- Dry housing for the motor and screw of an underwater gripper. Distances run back from its front end.
- Both ends close with screwed caps: M20 x 1 thread between 7 and 14 mm inside the end, and ahead of it a 20.3 mm spigot, 5 mm long, with an 18 x 1.5 mm O-ring on an 18.1 mm root.
- The drive fills the length from 14 to 137 mm and is 18.6 mm across at most. Its leads need about 5 mm behind it.
- A split clamp, bored for 15/16 inch (23.8 mm) tube, grips the first 44 mm.
- Sea pressure 3.1 MPa outside; 100 N pull along the axis.
- Salt water, scraping on rock; 300 a year.

The clamp's bore matches standard 15/16 inch drawn tube, so I keep the tube's outside as supplied and machine only the ends. The material is 6061-T6, hard-anodised against salt and scraping.

Length follows from the contents: 137 mm to the back of the drive, 5 mm for its leads and 14 mm for the rear cap make 156 mm. The 19 mm bore clears the drive by 0.2 mm all round.

Each end has a smooth 20.4 mm seat, 6 mm deep, then the thread and a relief groove. The seat squeezes the O-ring to 1.15 mm, or 23 %. It lies outside the thread, which therefore stays dry.

The wall is thinnest at the seat, 1.7 mm. Hoop stress there is 3.1 × 11.9 / 1.7 = 22 MPa, far below yield. Both ends are the same, so the tube can't be fitted the wrong way round.

The model, in CadQuery:

```python
"""Gripper tube."""

import cadquery as cq

GRIP_D = 23.812
GRIP_BORE = 19
GRIP_THREAD = 20
GRIP_SEAT = 20.4
GRIP_TUBE_X = (180, 336)


def extent(span):
    return span[1] - span[0]


def groove(outer, root, start, width):
    return [(outer, start), (root, start), (root, start + width), (outer, start + width)]


GRIP_LENGTH = extent(GRIP_TUBE_X)
# rows of (diameter, z)
GRIP_TUBE_END = [
    (GRIP_BORE, 17),
    *groove(GRIP_THREAD, 20.3, 17, -2)[1:],
    (GRIP_THREAD, 6),
    (GRIP_SEAT, 6),
    (GRIP_SEAT, 0.5),
    (GRIP_SEAT + 2 * 0.5, 0),
    (GRIP_D - 2 * 0.3, 0),
    (GRIP_D, 0.3),
]
GRIPPER_TUBE = [*GRIP_TUBE_END, *[(d, GRIP_LENGTH - z) for d, z in reversed(GRIP_TUBE_END)]]

result = (
    cq.Workplane("XZ")
    .polyline([(d / 2, z) for d, z in GRIPPER_TUBE])
    .close()
    .revolve(360, (0, 0), (0, 1))
)
```
